This is the fixed front part of the right-hand tailplane of a light electric aircraft. Every gram here needs weight in the nose to balance it. Datum: the root's leading edge on the flat underside; x outboard, y aft, z up, in mm.
- Root, against the tail mount: flat-bottomed section, chord 220, 20 thick. Tip, at x 406: chord 181, also 20 thick, closed by a thin tip plate. The leading edge is straight and square to the centre line.
- Two carbon rods, 6 across, run the full length at y 56 and 79, z 4.5. They are fixed in the mount first.
- Elevator behind: hinge axis at y 138, z 7.5; hinge points at x 9, 166 and 322, with shanks 3 across and 18 long in solid material.
- Load: about 18 N, up or down, spread over the surface.
- Iron-on film covers it.
- Three a year.

The rods take the bending and the film makes the surface, so the core only has to hold the shape. I rout it from polystyrene foam and cut most of it away.

Five bays, each 70 mm long with 5.5 mm corners, go right through from y 14 to 129. They remove about 70 % of the plan area. Ribs 8 mm wide stay between them, on a 78 mm pitch chosen so that the hinges at 166 and 322 fall in the middle of a rib. The hinge at 9 lies in the solid 14 mm at the root. Each 3.1 mm hinge hole reaches 19 mm from the hinge axis.

The rods' slots are 6.2 mm wide and open downward, so the core can be laid over rods that are already in place, and a router can cut them from the flat side. The rear face is at y 137.5, half a millimetre ahead of the hinge axis.

CAD program (FreeCAD, mm):

```python
"""Starboard tailplane. It is built toward +x and mirrored last, so in the result outboard is -x."""

import FreeCAD as App
import Part
from FreeCAD import Vector

X, Y, Z = Vector(1, 0, 0), Vector(0, 1, 0), Vector(0, 0, 1)
PLAY = 0.2
STRINGER_D = 6
UPPER = [(0, 3.5, 0, 1), (2.5, 6.5, 1, 0.72), (10, 9.6, 1, 0.26), (31, 11.7, 1, 0), (60, 9.15, 1, -0.16), (100, 0.6, 1, -0.25)]
LOWER = [(0, 3.5, 0, -1), (2.5, 1.2, 1, -0.42), (8, 0, 1, 0)]
WING_T = 30
BAY_R = 5.5  # lightening bays go right through the core, between full-depth ribs under the film; the rods cross them bare
HINGE_GAP = 0.5
HINGE_L = 18
HINGE_HOLE = 3.1
TAIL_T = 20
TAIL_PANEL = 406
TAIL_CHORDS = (220, 181)
TAIL_RODS = (56, 79)
TAIL_ROD_Z = 4.5
RIB_W, TAIL_BAYS, TAIL_BAY_ROW = 8, (14, 78, 5), (14, 129)  # the first bay, their pitch and number; their front and rear
ELEVATOR_Y = 138
ELEVATOR_Z = 7.5
ELEVATOR_HINGES = (9, 166, 322)


def tangent_arc(start, end, tangent):
    """From start to end, leaving start along the unit vector tangent."""
    chord = end - start
    length = chord.Length
    way = chord * (1 / length)
    middle = start + (tangent + way) * (length / (2 * (1 + tangent.dot(way))))
    return Part.Arc(start, middle, end).toShape()


def surface(table, along, high, x):
    """Two tangent arcs between each row and the next; along and high are the millimetres of one per cent."""
    rows = [(Vector(x, y * along, z * high), Vector(0, dy * along, dz * high).normalize()) for y, z, dy, dz in table]
    edges = []
    for (a, s), (b, t) in zip(rows, rows[1:]):
        apex = a + s * ((b - a).cross(t).x / s.cross(t).x)
        weights = (b - apex).Length, (a - apex).Length, (b - a).Length
        joint = (a * weights[0] + b * weights[1] + apex * weights[2]) * (1 / sum(weights))
        edges.append(tangent_arc(a, joint, s))
        edges.append(tangent_arc(joint, b, (b - a).normalize()))
    return edges


def per_cent(chord, thickness):
    return chord / 100, thickness / max(row[1] for row in UPPER)


def aerofoil(chord, thickness, x):
    along, high = per_cent(chord, thickness)
    corners = [
        Vector(x, LOWER[-1][0] * along, 0),
        Vector(x, chord, 0),
        Vector(x, chord, UPPER[-1][1] * high),
    ]
    lower = surface(LOWER, along, high, x)
    upper = surface(UPPER, along, high, x)
    return Part.Face(Part.Wire(lower + Part.makePolygon(corners).Edges + upper[::-1]))


def ahead_of(whole, y):
    x = whole.BoundBox.Center.x
    kept = whole.common(Part.makeBox(2, y + 10, 80, Vector(x - 1, -10, -40)))
    return kept.Faces[0].OuterWire


def between_ribs(first, pitch, count):
    return [(first + k * pitch, first + (k + 1) * pitch - RIB_W) for k in range(count)]


def bay(x0, x1, front, rear):
    box = Part.makeBox(x1 - x0, rear - front, WING_T + 2, Vector(x0, front, -1))
    upright = [e for e in box.Edges if e.BoundBox.ZLength > WING_T]
    return box.makeFillet(BAY_R, upright)


def slot_from_below(y, z, width, length):
    """Along the span, round-topped about its place."""
    r = width / 2
    left, right = Vector(-1, y - r, z), Vector(-1, y + r, z)
    low_left, low_right = Vector(-1, y - r, -1), Vector(-1, y + r, -1)
    section = Part.Wire([
        Part.LineSegment(low_left, left).toShape(),
        Part.Arc(left, Vector(-1, y, z + r), right).toShape(),
        Part.LineSegment(right, low_right).toShape(),
        Part.LineSegment(low_right, low_left).toShape(),
    ])
    return Part.Face(section).extrude(X * (length + 2))


def tailplane_core():
    sections = [
        ahead_of(aerofoil(c, TAIL_T, x), ELEVATOR_Y - HINGE_GAP)
        for c, x in zip(TAIL_CHORDS, (0, TAIL_PANEL))
    ]
    core = Part.makeLoft(sections, True, True)
    for y in TAIL_RODS:
        core = core.cut(slot_from_below(y, TAIL_ROD_Z, STRINGER_D + PLAY, TAIL_PANEL))
    return core


part = tailplane_core()
for x0, x1 in between_ribs(*TAIL_BAYS):
    part = part.cut(bay(x0, x1, *TAIL_BAY_ROW))
for x in ELEVATOR_HINGES:
    part = part.cut(Part.makeCylinder(HINGE_HOLE / 2, HINGE_L + 1, Vector(x, ELEVATOR_Y, ELEVATOR_Z), -Y))

result = part.mirror(Vector(0, 0, 0), X)
Part.show(result)
```
